The two uprights of a stacker's mast are I-shaped rails, 108 mm deep and 65 mm wide, open at the top so that the fork carriage can be lowered in with its rollers. Once it is in, each rail needs a closure that keeps the rollers from leaving and comes off again for service. Flush with the rail's top, on its outer side, a 10 mm lug has two clearance holes for M8 screws put in from below, 40 mm apart and 18.75 mm from the middle of the web. The lift stops with the upper roller 287 mm lower, so no working load arrives; nothing may stick out past the rail's sides, and 300 closures are needed a year.

With no working load, the part only has to cover the roller track and hold two screws. A flat plate does both. It is cut by laser from S355, 107 x 65 mm, half a millimetre short of the rail at each end so that no edge projects. The corners have a 3 mm radius.

The thickness comes from the thread. The screws rise from below, and nuts on top would be loose parts at the head of the mast. The plate is tapped M8 instead, and 10 mm gives eight turns. The same plate fits both uprights when turned round.

The part in OpenSCAD (millimetres):

```openscad
// Mast cap.

$fn = 96;

eps = 0.01;

FLANGE_W = 65;
FLANGE_T = 14;
WEB_W = 80;
WEB_T = 10;
CAP_T = 10;
CAP_SCREW_PITCH = 40;
CAP_SCREW_Y = (WEB_T + FLANGE_W) / 4;
CAP_SCREW_D = 8;
CORNER_R = 3;

module rounded_rectangle(w, h, r) {
    offset(r = r)
        square([w - 2 * r, h - 2 * r], center = true);
}

// Holes through a plate that lies on z = 0.
module through(d, places, thickness) {
    for (at = places)
        translate([at[0], at[1], -eps])
            cylinder(d = d, h = thickness + 2 * eps);
}

difference() {
    linear_extrude(height = CAP_T)
        rounded_rectangle(WEB_W + 2 * FLANGE_T - 1, FLANGE_W, CORNER_R);
    through(CAP_SCREW_D, [for (side = [-1, 1]) [side * CAP_SCREW_PITCH / 2, CAP_SCREW_Y]], CAP_T);
}
```
